Design the front guard of a small fan. Fingers must stay out, so no opening may exceed 7 mm, and the air must get through. Someone will lean on its middle with 30 N.

Measure from the fan's axis and from the ledge it rests on, forwards positive.
- The ledge's inner radius is 37.0 mm. Around it stands a bore of radius 38.4 mm, 6 mm deep.
- Four notches 5.7 mm wide, at 45° and every 90° on, lead back through the ledge. Behind each, a wall of radius 38.4 to 38.5 mm ends 9 mm behind the ledge and can be hooked there.
- The spinning rotor has a central nose of radius 2.3 mm that reaches 2.7 mm ahead of the ledge. Its blades stay 4 mm behind the ledge and within radius 34 mm.
- An ornament is glued on the middle. It has a flat back and a central hole, 3.3 mm wide and 2.8 mm deep.

It is fitted last, from the front, without tools. Volume: 200,000 a year.

Thirty-six radial spokes leave 5.0 mm between them at the rim. They are only 1.0 to 1.4 mm wide but 2.8 mm deep, because depth gives stiffness without blocking air. Under 30 N each carries 0.83 N over 24.6 mm: about 17 MPa at the hub, even if the rim did not clamp it. ABS takes that.

At the hub the spokes crowd, so a web joins them out to radius 12 mm. Without it the mould's steel between them would be thinner than 1 mm.

The hub is hollow and clears the rotor's nose by 1.7 mm. A peg, 3 × 2.2 mm, centres the ornament and is also where the injection-moulded piece is fed, so all spokes fill alike.

Four tabs, 1 mm thick, snap in. Each bends 0.7 mm at 9.2 mm from its root, a strain of 1.5 × 1 × 0.7 / 9.2² = 1.2%. The barbs' holding faces slope 30° and keep the tabs bent by 0.2 mm, which pulls the ring onto its ledge.

CAD program (FreeCAD, mm):

```python
"""Grille. The origin is on the fan's axis, 12 mm behind the ledge; Z points forwards."""

import FreeCAD as App
import Part
from FreeCAD import Vector
from math import radians, tan

THIN = 1.4
LEAST_DRAFT = 0.6
BORE_R = 38.4
CHANNEL_R = 39.9
LEDGE_Z = 12
HOOK_Z = 3
SPOKES, SPOKE_W, SPOKE_BACK, SPOKE_FRONT, SPOKE_ROUND = 36, (1.0, 1.4), 14, 16.8, 0.4
GRILLE_R, GRILLE_IN_R, GRILLE_FRONT = 38.2, 36.6, 17
HUB_R, HUB_FRONT, WEB_R = 10, 17.8, 12
TABS, TAB_START, TAB_ANGLE, TAB_W, TAB_T, TAB_LEAN, BARB, BARB_L = 4, 45, 8, 5.2, 1, 0.1, 0.9, 2.2
BARB_SLOPE, TAB_PRELOAD = 30, 0.2  # of a barb's holding face; how far the seated tab stays bent
PEG_D, PEG_H = 3, 2.2

ORIGIN, Z_AXIS = Vector(0, 0, 0), Vector(0, 0, 1)


def lean(height, angle=LEAST_DRAFT):
    """How far a drafted wall leans over its height."""
    return abs(height) * tan(radians(angle))


def polygon(points):
    """A flat face from its corners."""
    return Part.Face(Part.makePolygon(points + points[:1]))


def turned(points, angle=360):
    """A ring about Z, or a sector of it that starts on X, from (radius, z) corners."""
    return polygon([Vector(r, 0, z) for r, z in points]).revolve(ORIGIN, Z_AXIS, angle)


def front_rim(solid):
    """The outer edges of the foremost face."""
    return max(solid.Faces, key=lambda face: face.CenterOfMass.z).OuterWire.Edges


def polar_array(shape, start, count):
    """Copies of a shape, evenly spaced about Z."""
    return [shape.rotated(ORIGIN, Z_AXIS, start + i * 360 / count) for i in range(count)]


BARB_Z = HOOK_Z - lean(GRILLE_R + BARB - BORE_R - TAB_LEAN - TAB_PRELOAD, BARB_SLOPE)

(w0, w1), r0, r1 = SPOKE_W, HUB_R - 0.7, GRILLE_IN_R + 0.7
spoke_face = polygon([Vector(r0, -w0 / 2, SPOKE_FRONT), Vector(r0, w0 / 2, SPOKE_FRONT),
                      Vector(r1, w1 / 2, SPOKE_FRONT), Vector(r1, -w1 / 2, SPOKE_FRONT)])
# Two slanted prisms share the part that narrows backwards on both sides
depth = SPOKE_FRONT - SPOKE_BACK
spoke = spoke_face.extrude(Vector(0, lean(depth), -depth)).common(
    spoke_face.extrude(Vector(0, -lean(depth), -depth)))
long_edges = [e for e in spoke.Edges if e.CenterOfMass.z > SPOKE_FRONT - 0.01 and e.BoundBox.XLength > 1]
spoke = spoke.makeFillet(SPOKE_ROUND, long_edges)
spokes = polar_array(spoke, 0, SPOKES)

ring = turned([(GRILLE_R, LEDGE_Z), (GRILLE_R - 0.08, GRILLE_FRONT), (GRILLE_IN_R + 0.05, GRILLE_FRONT),
               (GRILLE_IN_R, SPOKE_FRONT - SPOKE_ROUND), (GRILLE_IN_R + 0.1, LEDGE_Z)])
ring = ring.makeFillet(0.4, front_rim(ring))

# Hollow hub with a peg for the ornament; a web joins the spokes where they crowd
web = GRILLE_FRONT - 1
hub = turned([(0, HUB_FRONT), (HUB_R - 0.1, HUB_FRONT), (HUB_R, web), (WEB_R, web - 1),
              (WEB_R, SPOKE_BACK), (HUB_R - THIN, SPOKE_BACK), (HUB_R - THIN - 0.1, HUB_FRONT - THIN), (0, HUB_FRONT - THIN)])
hub = hub.makeFillet(0.7, front_rim(hub))
peg = Part.makeCylinder(PEG_D / 2, PEG_H, Vector(0, 0, HUB_FRONT))

# Snap tabs; the sloping barbs keep them bent, and so draw the ring onto its ledge
r, tip = GRILLE_R + TAB_LEAN, BARB_Z - BARB_L
tip_w = TAB_W - 2 * lean(LEDGE_Z - tip)
tab_block = polygon([Vector(GRILLE_IN_R, -TAB_W / 2, LEDGE_Z), Vector(GRILLE_IN_R, TAB_W / 2, LEDGE_Z),
                     Vector(GRILLE_IN_R, tip_w / 2, tip), Vector(GRILLE_IN_R, -tip_w / 2, tip)]
                    ).extrude(Vector(CHANNEL_R - GRILLE_IN_R, 0, 0))
tab = (
    turned([(GRILLE_R, LEDGE_Z), (GRILLE_R - TAB_T, LEDGE_Z), (r - TAB_T + 0.05, tip), (r, tip), (GRILLE_R + BARB, BARB_Z - 0.4),
            (GRILLE_R + BARB, BARB_Z), (r, BARB_Z + lean(BARB - TAB_LEAN, BARB_SLOPE))], TAB_ANGLE + 1)
    .rotated(ORIGIN, Z_AXIS, -(TAB_ANGLE + 1) / 2)
    .common(tab_block)
)
tabs = polar_array(tab, TAB_START, TABS)

result = ring.multiFuse([hub, peg] + spokes + tabs).removeSplitter()
Part.show(result)
```
